A heater's supply cable leaves through this part, which closes the lower end of the aluminium body's live chamber and must pass a 30 N cable pull, and any twist, to the body. The cable is 5.7 mm across and carries a crimped hexagon ring, 6.4 mm over its flats and 4 mm long; from the centre of the body's end face, where the cable runs out, four 2.6 mm ports lie at ±2.85 mm across and ±9.0 mm up and down, V cuts rising outward at 30° start 10 mm above and below, an earth screw's 5.2 mm counterbore that needs covering lies 4.1 mm to one side, and air openings, which may be overlapped by 1 mm at most, begin at 7.4 mm. Silicone 0.3 mm thick bonds it to the face, potting fills it from inside, and the 40,000 made each year come from moulds without side actions.

The pull decides the shape. A boss 12.8 mm across and 11 mm high has a hexagon pocket, 6.5 mm over its flats, which keeps the ring from turning. Below the pocket is a 2.2 mm floor with a 5.8 mm bore for the cable. The ring bears on about 7 mm² there, so 30 N makes 4 MPa, which is low for glass-filled polyamide.

Hollow, pocket and bore narrow in steps toward the outside, so one straight core pin forms them. The plate is 2.2 mm thick and notched to suit the V cuts. An ear of 7.4 mm covers the earth screw with 1.1 mm of margin round its counterbore and overlaps the air opening by 0.4 mm.

Four hexagon pegs, 2.84 mm over the corners, crush into the ports and hold the cap while the silicone cures. Pips 0.3 mm high keep the gap.

CAD program (build123d, mm):

```python
"""Cable cap, drawn with its boss up; in use the boss points down. Z = 0 is the plate's inner face, 0.3 mm off the body's end face."""

from math import cos, radians, tan
from build123d import *

HEIGHT = 25
V_DEPTH, V_ANGLE, V_R = 2.5, 30, 0.6
FOLD_T = 1
PORT_D = 2.6
PORT_X = 2.85
PLAY = 0.2
SLOPE = tan(radians(V_ANGLE))
FOLD_Z = HEIGHT / 2 - V_DEPTH - FOLD_T / cos(radians(V_ANGLE))
PORT_Z = FOLD_Z + PORT_X * SLOPE - PORT_D / 2 / cos(radians(V_ANGLE))
EARTH_X = 4.1
CAP_W, CAP_T, CAP_R, BULGE_D, DRAFT = 10, 2.2, 0.6, 13, 1
BOSS_D, BOSS_L, BOSS_R, CABLE_CAP_DROP = 12.8, 11, 2, 0.5
EAR_D = 7.4  # covers the earth screw
SEAL_T = 0.3
PIP_D, PIP_X, PIP_Z = 1.2, 3.5, 4.8  # four pips keep the sealant's gap
PEG_D, PEG_L = PORT_D + 0.24, 8  # hexagons: their corners crush in the ports, and potting fills their flats
CABLE_D = 5.7  # three cores of 1.9 under 0.8 of sheath
ROOM_D, ROOM_L, ENTRY_D, LEAD_IN = 8.6, 8.8, CABLE_D + 0.1, 0.4
RING_AF = 6.4
RING_L = 4


def v_notches(drop=0):
    with BuildSketch() as notches:
        with PolarLocations(HEIGHT / 2 - V_DEPTH - drop, 2, start_angle=90):
            Polygon((0, 0), (CAP_W * SLOPE, -CAP_W), (CAP_W * SLOPE, CAP_W), align=None)
        fillet(notches.vertices().filter_by(lambda v: abs(v.X) < V_R), V_R)
    return notches.sketch


def cap_outline(lip=0, drop=0, ear=False):
    with BuildSketch() as outline:
        Rectangle(CAP_W + 2 * lip, HEIGHT + V_DEPTH)
        add(v_notches(drop), mode=Mode.SUBTRACT)
        fillet(outline.vertices().filter_by(lambda v: abs(v.X) > V_R), CAP_R + lip)
        Circle(BULGE_D / 2 + lip)
        if ear:
            with Locations((EARTH_X, 0)):
                Circle(EAR_D / 2 + lip)
    return outline.sketch


def pips():
    with BuildSketch() as spots, GridLocations(2 * PIP_X, 2 * PIP_Z, 2, 2):
        Circle(PIP_D / 2)
    return spots.sketch


def cap_plate(drop=0, ear=False):
    with BuildPart() as cap:
        with BuildSketch():
            add(cap_outline(drop=drop, ear=ear))
        extrude(amount=CAP_T)
        draft(cap.faces().filter_by(Plane.XY, reverse=True), Plane.XY, DRAFT)
        fillet(cap.edges().group_by(Axis.Z)[-1], CAP_R / 2)
        extrude(pips(), amount=-SEAL_T)
        with BuildSketch(), GridLocations(2 * PORT_X, 2 * PORT_Z, 2, 2):
            RegularPolygon(PEG_D / 2, 6)
        extrude(amount=-PEG_L)
        chamfer(cap.edges().group_by(Axis.Z)[0], LEAD_IN)
    return cap.part


def cable_room():
    """The hollow of the boss, the ring's pocket, and the cable's bore with its lead-in."""
    with BuildPart() as room:
        with BuildSketch():
            Circle(ROOM_D / 2)
        extrude(amount=ROOM_L - RING_L, taper=DRAFT)
        fillet(room.edges().group_by(Axis.Z)[-1], LEAD_IN)
        with BuildSketch(Plane.XY.offset(ROOM_L)):
            RegularPolygon((RING_AF + PLAY / 2) / 2, 6, major_radius=False)
        extrude(amount=-RING_L, taper=-DRAFT)
        with Locations((0, 0, ROOM_L)):
            Cone(ENTRY_D / 2 + PLAY / 2, ENTRY_D / 2, LEAD_IN, align=(Align.CENTER, Align.CENTER, Align.MIN))
        Cylinder(ENTRY_D / 2, BOSS_L, align=(Align.CENTER, Align.CENTER, Align.MIN))
    return room.part


with BuildPart() as cap:
    add(cap_plate(CABLE_CAP_DROP, ear=True))
    with BuildSketch():
        Circle(BOSS_D / 2)
    extrude(amount=BOSS_L, taper=DRAFT)
    fillet(cap.edges().group_by(Axis.Z)[-1], BOSS_R)
    add(cable_room(), mode=Mode.SUBTRACT)
    chamfer(cap.edges().group_by(Axis.Z)[-1].sort_by(SortBy.RADIUS)[0], LEAD_IN)

result = cap.part
```
